- Gives a toy robot's driven foot its grip on hard indoor floors.
- Fits a plastic hub: a drum 24 mm across and 7 mm wide, with a 26.4 mm flange at one end and six ribs along it, 2 mm wide and 0.7 mm high.
- The axle is 15 mm above the plane on which the foot's two free rollers run. Fitted, the tyre should reach 0.2 to 0.6 mm below that plane, so that it carries the weight.
- Load about 5 N; drive torque up to 0.07 N m, both ways.
- Must stay on without glue, and go on by hand.
- 120,000 a year.

0.07 N m at the tread is about 4.5 N, close to the whole load on the wheel, so the tread needs a soft, grippy material. TPE gives that and can be injection moulded like the rest of the toy.

The bore is moulded at 22.8 mm for the 24 mm drum. This 5% stretch holds the tyre on without glue and is still easy to push over by hand. Six grooves take the hub's ribs, so the torque doesn't depend on the stretch alone.

It is moulded 30 mm across. TPE keeps its volume when stretched, so the tread is pushed out to about √(15² − 11.4² + 12²) = 15.5 mm radius, or 0.5 mm below the rollers' plane. That is within the wanted band, but only 0.1 mm from its upper end.

The tyre is 7 mm wide and fills the drum up to the flange. Its tread edges are bevelled by 1 × 0.6 mm.

The model, in CadQuery:

```python
"""Tyre. Drawn as moulded. Stretched 5% over its hub it reaches 0.5 lower than the rollers, and so carries the foot's load"""

import cadquery as cq

WHEEL_D = 30
WHEEL_W = 8
HUB_D = 24
TYRE_STRETCH = 0.6
SPLINES = 6


def splines(r, start, end):
    """The ribs that key the tyre to its hub."""
    return (
        cq.Workplane("ZY", origin=(end, 0, 0))
        .polarArray(r - 0.15, 0, 360, SPLINES)
        .rect(1.7, 2)
        .extrude(end - start, taper=0.5)
    )


w, r, inside = WHEEL_W / 2, WHEEL_D / 2, HUB_D / 2 - TYRE_STRETCH
piece = (
    cq.Workplane("XY")
    .polyline([(-w, inside), (w - 1, inside), (w - 1, r - 0.6), (w - 2, r), (1 - w, r), (-w, r - 0.6)])
    .close()
    .revolve(360, (0, 0, 0), (1, 0, 0))
    .cut(splines(inside, -w - 0.5, w - 0.5))
)

result = piece
```
